When a commode chair isn't in use its seat is covered, and when it is, the cover stands open behind the user, who may lean on it. Measured from the middle of the hinge axis, a 22.2 mm steel tube shared with the seat, the seat's top is 32 mm up, its rounded outline is 324 mm wide and reaches 332 mm forward, and its own hinge fills the tube out to 112 mm on each side; a 22.2 mm backrest tube runs across 209 mm above and 64 mm behind. The cover must stay open by its weight and come off by hand for washing, and we make 60,000 a year.

A PP moulding with 2.4 mm walls is light and springs over the tube. Its inner face lies on the seat and a short rim drops over the seat's edge. Opened to 95°, its outer face meets the backrest tube, with the centre of mass over 40 mm behind the hinge, so it stays there.

The two clamps are 24 mm wide and start 113 mm out, just beside the seat's hinge, which keeps the lid centred. Since the user may lean on the open lid, their jaws are 4.8 mm thick at the root and the mouth is 19.6 mm, so they wrap about 240° of the tube. Beside the tube the bore leaves only about 2.5 mm of each jaw, and that is where they are weakest. Their hold is still to be tested. A side pin forms each bore.

Two tabs near the front reach down beside the seat and centre the shut lid. The top slopes down by about 2 mm round its edge, which stiffens it, and the rear is cut off straight.

CAD program (CadQuery, mm):

```python
"""Lid."""

from math import acos, asin, cos, pi, radians, sin, tan
import cadquery as cq

SEAT_EGG = (-164, 162, 168.5, 200)
SEAT_TOP = 32
BLOCK_X = 112
CLAMP_BORE = 22.5  # runs on the coated 7/8 in tube
CLAMP_REACH = 10
LID_EGG = (-158, 163, 192, 470)
LID_REAR, LID_CORNER = 26, 12
LID_WALL, LID_RIB = 2.4, 1.6
LID_LOW, LID_FACE = 26.5, SEAT_TOP + 0.2  # the rim's edge, the inner face
LID_MARGIN, LID_DISH = 22, 2
LID_CLAMP_W, LID_JAW, JAW_FLARE = 24, 4.8, 2.5
LID_MOUTH = 19.6
LID_CLAMP_X = BLOCK_X + 1 + LID_CLAMP_W / 2  # beside the seat's block, which keeps the lid centred
TAB_X, TAB_Y, TAB_ANGLE = 124.3, -276.8, 56
TAB_L, TAB_T, TAB_LOW = 28, LID_WALL, 20.5
RINGS = [(0, -291), (-93, -256), (93, -256), (-116, -82), (116, -82)]  # ejector marks
RING_D = 11
DRAFT, PIN_DRAFT = 1, 0.55


def slope(angle):
    return tan(radians(angle))


def egg_radii(half, length):
    """The radii of the nose and the flank of one end of an egg."""
    nose = half * (half / length) ** 0.7
    flank = (half ** 2 + (length - nose) ** 2 - nose ** 2) / (2 * (half - nose))
    return nose, flank


def on_arc(x, y, radius, angle):
    return x + radius * cos(angle), y + radius * sin(angle)


def flip(point):
    return -point[0], point[1]


def egg(sizes, inset, z, rear):
    """An oval of tangent arcs, cut off square at rear, with round corners."""
    y, half, front_length, rear_length = sizes
    side = (half - inset, y)

    # front flank and nose
    nose, flank = egg_radii(half, front_length)
    angle = -acos((flank - half) / (flank - nose))
    front_mid = on_arc(half - flank, y, flank - inset, angle / 2)
    front_end = on_arc(half - flank, y, flank - inset, angle)
    tip = (0, y - front_length + inset)

    # rear flank and round corner
    _, flank = egg_radii(half, rear_length)
    corner = max(LID_CORNER - inset, 3)
    corner_y = rear - inset - corner
    angle = asin((corner_y - y) / (flank - inset - corner))
    corner_x = half - flank + (flank - inset - corner) * cos(angle)
    rear_mid = on_arc(half - flank, y, flank - inset, angle / 2)
    rear_end = on_arc(half - flank, y, flank - inset, angle)
    corner_mid = on_arc(corner_x, corner_y, corner, (angle + pi / 2) / 2)
    corner_end = (corner_x, rear - inset)

    return (
        cq.Workplane("XY", origin=(0, 0, z))
        .moveTo(*side)
        .threePointArc(rear_mid, rear_end)
        .threePointArc(corner_mid, corner_end)
        .lineTo(*flip(corner_end))
        .threePointArc(flip(corner_mid), flip(rear_end))
        .threePointArc(flip(rear_mid), flip(side))
        .threePointArc(flip(front_mid), flip(front_end))
        .threePointArc(tip, front_end)
        .threePointArc(front_mid, side)
        .close()
        .val()
    )


def egg_body(sizes, rows, rear):
    """Through rows of (inset, z, radius of the blend there)."""
    wires = [egg(sizes, inset, z, rear) for inset, z, _ in rows]
    body = cq.Workplane(obj=cq.Solid.makeLoft(wires, True).clean())
    for _, z, radius in rows:
        if radius:
            body = body.edges().filter(lambda e: abs(e.Center().z - z) < 0.01).fillet(radius)
    return body


def rib(length, width, top, bottom, draft=0.5):
    """A drafted rib that hangs from top; length along x and width are those at its root."""
    return cq.Workplane("XY", origin=(0, 0, top)).rect(length, width).extrude(bottom - top, taper=draft)


def clamp_bore(inner_x):
    """The side pin that forms a clamp, drafted outward from the clamp's inner end."""
    return cq.Workplane(
        obj=cq.Solid.makeCone(
            CLAMP_BORE / 2,
            CLAMP_BORE / 2 + SEAT_EGG[1] * slope(PIN_DRAFT),
            SEAT_EGG[1],
            pnt=cq.Vector(inner_x - 1, 0, 0),
            dir=cq.Vector(1, 0, 0),
        )
    )


def clamp_mouth(width):
    """The flared way into a clamp, from below."""
    half, flare = width / 2, CLAMP_BORE / 2 + 0.5
    return (
        cq.Workplane("YZ")
        .polyline([
            (half - 0.1, 0), (0.1 - half, 0), (-half, -5),
            (-flare, -CLAMP_REACH - 1), (flare, -CLAMP_REACH - 1), (half, -5),
        ])
        .close()
        .extrude(LID_EGG[1], both=True)
    )


def make_clamp(root):
    jaw = rib(LID_CLAMP_W, LID_JAW, root, -CLAMP_REACH)
    jaw_y = (LID_MOUTH + LID_JAW - 0.8) / 2
    return (
        jaw.translate((LID_CLAMP_X, jaw_y, 0))
        .union(jaw.translate((LID_CLAMP_X, -jaw_y, 0)))
        # webs that bear on the tube
        .union(rib(LID_RIB, LID_MOUTH + 1, root, 7).translate((LID_CLAMP_X, 0, 0)))
        .union(rib(LID_CLAMP_W, LID_RIB, root, 7).translate((LID_CLAMP_X, 0, 0)))
        # the root of the front jaw
        .union(
            rib(LID_CLAMP_W - 0.6, 2 * JAW_FLARE, root, root - 2 * JAW_FLARE, 25)
            .translate((LID_CLAMP_X, 0.4 - LID_MOUTH / 2 - LID_JAW, 0))
        )
        .cut(clamp_bore(LID_CLAMP_X - LID_CLAMP_W / 2))
        .cut(clamp_mouth(LID_MOUTH))
    )


def make_lid():
    top, root = LID_FACE + LID_WALL, LID_FACE + 0.3
    clamp = make_clamp(root)

    outside = egg_body(LID_EGG, [(0, LID_LOW, 0), (0.2, top - LID_DISH - 0.2, 3.4), (LID_MARGIN, top, 0)], LID_REAR)
    inside = egg_body(LID_EGG, [(LID_WALL, LID_LOW, 0), (LID_WALL + 0.2, LID_FACE - LID_DISH, 1), (LID_MARGIN, LID_FACE, 0)], LID_REAR)
    lid = outside.cut(inside).union(clamp).union(clamp.mirror("YZ"))

    # these flank the seat and keep the shut lid centred
    tab = rib(TAB_L, TAB_T, LID_FACE - LID_DISH + 0.5, TAB_LOW, DRAFT)
    for side in (1, -1):
        lid = lid.union(
            tab.rotate((0, 0, 0), (0, 0, 1), side * TAB_ANGLE).translate((side * TAB_X, TAB_Y, 0))
        )

    rings = (
        cq.Workplane("XY", origin=(0, 0, LID_FACE))
        .pushPoints(RINGS)
        .circle(RING_D / 2)
        .circle(RING_D / 2 - 1)
        .extrude(0.3)
    )
    return lid.cut(rings)


result = make_lid()
```
